We need a holder for the radio antenna under the nose of a 246 g quadcopter. Positions are in mm, x forward, y left, z up.

The antenna is a T, 54 long, that lies level across the craft. Its rod is 1.2 thick between 8 and 20.5 from the middle on each side. The middle is a block 4.8 x 4.4, with a thin lead running back from it. It must be replaceable without tools.

The floor plate's underside is at z 5.5, and its front edge at x 65.5 in the middle, but at x 63.5 from y = ±10 out to the screws. Two M2 screws at (60.3, ±14.7) go up through it into metal, and can hold this part as well.

The craft's feet end at z 4.5. Anything lower touches the ground first, carries about 1 N at rest, and takes the blow in a rough landing. Grass, grit and damp are normal.

Quantity: 2,000 a year.

An antenna under the floor can't stay above the feet, so this part will land first. I make it of TPU, which gives and springs back where a hard plastic would snap.

A 2 mm plate lies against the floor and takes the two existing screws. From it two ears, each 3 mm wide, reach forward to hold the rod at x = 66, which is 2.5 mm ahead of the floor's edge there. They stand between y = 11.8 and 14.8 on each side, on the plain part of the rod and well clear of the middle block. Their undersides are at z = -1, 5.5 mm below the feet and 3.6 mm below the rod's axis. The middle block, 4.4 high, reaches 2.2 mm below that axis, so on flat ground the rubber touches first, by 1.4 mm. Ears that ended at z = 0 would leave only 0.4 mm, and grit or a hard landing could strike the block. A bigger stone can still hit the block, but a new antenna snaps in by hand.

Each ear has a 1 mm bore for the 1.2 mm rod, so it grips. A 0.6 mm slit opens it downward, and the rod snaps in and out by hand.

Moulding suits TPU, whose softness lets the ears strip off the steel that forms the clips. But TPU clings to steel, and upright sides would drag in the mould. So the ears' sides and the plate's edges have 1° of draft, narrowing downward from the floor. That takes 0.1 mm off each side of an ear at its underside, which is 2.8 mm wide.

The model, in CadQuery:

```python
"""Chin holder."""

import cadquery as cq

M2_CLEAR = 2.2
CHIN_Z = 3.5
CHIN_T = 2
BOTTOM_Z = CHIN_Z + CHIN_T
CHIN_SCREW = (60.3, 14.7)
DIPOLE_X = 66
DIPOLE_Z = 2.6
DIPOLE_D = 1.2
EAR_Y = 11.8
EAR_T = 3
EAR_BORE = 1
EAR_Z = -1  # the ears' undersides, 1.4 below the antenna's middle block
DRAFT = 0.0175  # 1 degree, in mm per mm of depth


def outline(corners):
    """A polygon; a corner's third number is its radius."""
    sketch = cq.Sketch().face(cq.Wire.makePolygon([cq.Vector(*corner[:2]) for corner in corners], close=True))
    for x, y, *radius in corners:
        if radius:
            sketch.reset().vertices(cq.selectors.NearestToPointSelector((x, y, 0))).fillet(radius[0])
    return sketch.reset()


def flipped(corners):
    return [(x, -y, *radius) for x, y, *radius in reversed(corners)]


def whole(half):
    """The left half of an outline with its mirror image."""
    return half + [corner for corner in flipped(half) if corner[1]]


def pairs(*places):
    return [(x, side * y) for x, y in places for side in (1, -1)]


def side_plane(y):
    """The plane at y whose sketch axes are x and z; its normal points to -y."""
    return cq.Workplane("XZ", origin=(0, y, 0))


def drawn_in(z):
    """How far the draft has drawn a side in at z, from the floor down."""
    return DRAFT * (BOTTOM_Z - z)


x, y = CHIN_SCREW
profile = (
    outline([(x + 2.1, BOTTOM_Z), (x + 2.1 + drawn_in(CHIN_Z - 1), CHIN_Z - 1), (DIPOLE_X - 1.5, EAR_Z, 1.5),
             (DIPOLE_X + 3 - drawn_in(EAR_Z), EAR_Z, 2.4), (DIPOLE_X + 3, BOTTOM_Z, 2.8)])
    .push([(DIPOLE_X, DIPOLE_Z)]).circle(EAR_BORE / 2, mode="s").reset()
    .push([(DIPOLE_X, DIPOLE_Z - 2)]).rect(DIPOLE_D / 2, 4, mode="s").reset()  # the rod snaps in from below
)
low, high = EAR_Z - 1, BOTTOM_Z + 1
trim = (
    cq.Workplane("YZ", origin=(x, 0, 0))
    .placeSketch(outline([(EAR_Y + drawn_in(low), low), (EAR_Y + EAR_T - drawn_in(low), low),
                          (EAR_Y + EAR_T - drawn_in(high), high), (EAR_Y + drawn_in(high), high)]))
    .extrude(10)
)
ears = (
    side_plane(EAR_Y + 2 * EAR_T)
    .placeSketch(profile)
    .extrude(3 * EAR_T)  # too wide at first, then trimmed to the ear's drafted sides
    .intersect(trim)
)
ears = ears.union(ears.mirror("XZ"))

sections = [
    outline(whole([(x - 1.5 + lean, y - 5, 2), (x - 3 + lean, y - 2.5, 2), (x - 3 + lean, y + 3 - lean, 2.8),
                   (x + 3.2 - lean, y + 3 - lean, 2.8), (x + 3.2 - lean, y - 4, 1), (x + 2 - lean, y - 6, 1)]))
    .moved(cq.Location(cq.Vector(0, 0, z)))
    for z, lean in ((CHIN_Z, drawn_in(CHIN_Z)), (BOTTOM_Z, 0))
]
chin = (
    cq.Workplane("XY")
    .placeSketch(*sections)
    .loft(ruled=True)
    .faces(">Z").workplane(origin=(0, 0, 0))
    .pushPoints(pairs(CHIN_SCREW))
    .hole(M2_CLEAR)
)

result = ears.union(chin)
```
